- Lower shell of a round hinged case, 54 mm across, for wafers of 29 to 38 mm. Heights are from the table, radii from the centre.
- The last wafer's edge must lift 4 mm for a fingertip.
- Lid: its edge (radii 26.24 to 27) lands at height 9.1 and needs centring.
- Hinge axis: radius 27.7, height 8.7. A 3 mm barrel, 6.3 long, is soldered to the base; 3.4 mm barrels on the lid turn beside it, out to 6.5 mm from the middle.
- A reinforcing band of inside radius 26.75 is soldered on below, from height 3.2 to 6.9.
- The lid's sprung roll, radius 2, has its free centre at radius 28.58, height 6.89. It must be pushed out 0.42 mm in passing and stay pressed by 0.2 mm.
- Opposite the hinge, at height 5.3, a 2 mm spigot carries a 50 N pull.
- Wiped clean; gold surface; 10,000 a year.

The base is one cup of 0.61 mm brass C260, drawn and then gilded. Sheet keeps it light, and the volume pays for press tools.

A dome 2.8 mm high lets a centred wafer rock, so its far edge lifts about 5.6 mm. The margin slopes up to the wall, and rounded corners let a cloth through.

The wall's radius is 26.7 mm, which leaves 0.05 mm for solder behind the band. Above it a bead swells to 27 mm at height 8: exactly 0.42 mm into the roll's path. Its 1.1 mm rounding is the cam, and the lid's edge lands on the shoulder above. The lip above, at radius 26.1, centres the lid with 0.14 mm of gap. Bead and lip are rolled after the draw, because the wall below is an undercut.

A cove pressed into the bead seats the fixed barrel with 0.05 mm for solder and clears the turning ones by 0.1 mm. At least 0.5 mm of metal stays behind it. The spigot's hole is 2.15 mm.

CAD program (build123d, mm):

```python
"""Base."""

from math import acos, degrees, sin
from build123d import *

CASE_R = 27
BASE_T, BASE_CORNER = 0.61, 1.6  # half-hard sheet, and the outside radius of its drawn corners
BASE_H = 10.2
DOME_R, DOME_H, DOME_ROOT = 7.5, 2.8, 1.5
FLOOR_R, MARGIN_H = 21.5, 2.4
WALL_R = 26.7  # set back under the bead, where the catch takes hold
BEAD_Z, BEAD_ROUND = 8, 1.1  # the crest of the bead lies at CASE_R
LIP_R, LIP_ROOT = 26.1, 0.5  # 0.14 inside the lid's skirt
CENTRE_D, CENTRE_L = 3, 6.3
OUTER_D = 3.4
KNUCKLE_CHAMFER = 0.45
HINGE_Y, HINGE_Z = 27.7, 8.7
SOLDER_GAP, RUNNING_GAP = 0.05, 0.1
BASE_COVE = (CENTRE_D / 2 + SOLDER_GAP, OUTER_D / 2 + RUNNING_GAP)  # radii at the centre knuckle and at the outer ones
COVE_L = 18  # runs out of the round wall at both ends
COVE_STEP = ((CENTRE_L - KNUCKLE_CHAMFER) / 2, (CENTRE_L + KNUCKLE_CHAMFER) / 2)  # it widens between the knuckles
COVE_BACK_R, COVE_BLEND = 2.3, 0.45  # behind the base's cove its metal swells into the hollow of the bead
RING_Z = 5.3
SPIGOT_HOLE = 2.15


def corner_at(r, z):
    """The corner of the sketch in hand that lies nearest to (r, z)."""
    return vertices().sort_by_distance((r, z))[0]


def base_form(height=BASE_H, rolled=True):
    """The outside of the base, as a solid: with bead and lip, or straight as it is drawn."""
    sphere_r = (DOME_R**2 + DOME_H**2) / (2 * DOME_H)
    under = acos(1 - (CASE_R - WALL_R) / (2 * BEAD_ROUND))
    over = acos(1 - (CASE_R - LIP_R) / (BEAD_ROUND + LIP_ROOT))
    bead_foot = (WALL_R, BEAD_Z - 2 * BEAD_ROUND * sin(under))
    with BuildPart() as form:
        with BuildSketch(Plane.XZ):
            with BuildLine():
                RadiusArc((0, DOME_H), (DOME_R, 0), sphere_r)
                rim = Polyline((DOME_R, 0), (FLOOR_R, 0), (WALL_R, MARGIN_H), bead_foot)
                if rolled:
                    for radius, turn in (BEAD_ROUND, -under), (BEAD_ROUND, under + over), (LIP_ROOT, -over):
                        rim = JernArc(rim @ 1, rim % 1, radius, degrees(turn))
                Polyline(rim @ 1, ((rim @ 1).X, height), (0, height), (0, DOME_H))
            make_face()
            fillet(corner_at(DOME_R, 0), DOME_ROOT)
            fillet([corner_at(FLOOR_R, 0), corner_at(WALL_R, MARGIN_H)], BASE_CORNER)
        revolve(axis=Axis.Z)
    return form.part


def shell(form, sheet):
    """A cup of one sheet thickness, open at the top."""
    with BuildPart() as cup:
        add(form)
        offset(amount=-sheet, openings=faces().sort_by(Axis.Z)[-1], kind=Kind.INTERSECTION)
    return cup.part


def cove(centre_r, outer_r):
    """The room of the knuckles, along x."""
    with BuildPart() as room:
        with BuildSketch():
            Polygon((0, 0), (COVE_L / 2, 0), (COVE_L / 2, outer_r), (COVE_STEP[1], outer_r), (COVE_STEP[0], centre_r), (0, centre_r), align=None)
            mirror(about=Plane.YZ)
        revolve(axis=Axis.X)
    return room.part


height = BASE_H
rolled = True

form, hinge = base_form(height, rolled), Pos(0, HINGE_Y, HINGE_Z)
with BuildPart() as base:
    add(shell(form, BASE_T))
    if rolled:
        add(form & hinge * cove(COVE_BACK_R, COVE_BACK_R))
        fillet(edges(Select.NEW).filter_by_position(Axis.Z, 0, HINGE_Z), COVE_BLEND)
        add(hinge * cove(*BASE_COVE), mode=Mode.SUBTRACT)
    with BuildSketch(Plane.XZ.offset(WALL_R)):
        with Locations((0, RING_Z)):
            Circle(SPIGOT_HOLE / 2)
    extrude(amount=-2 * BASE_T, mode=Mode.SUBTRACT)

result = base.part
```
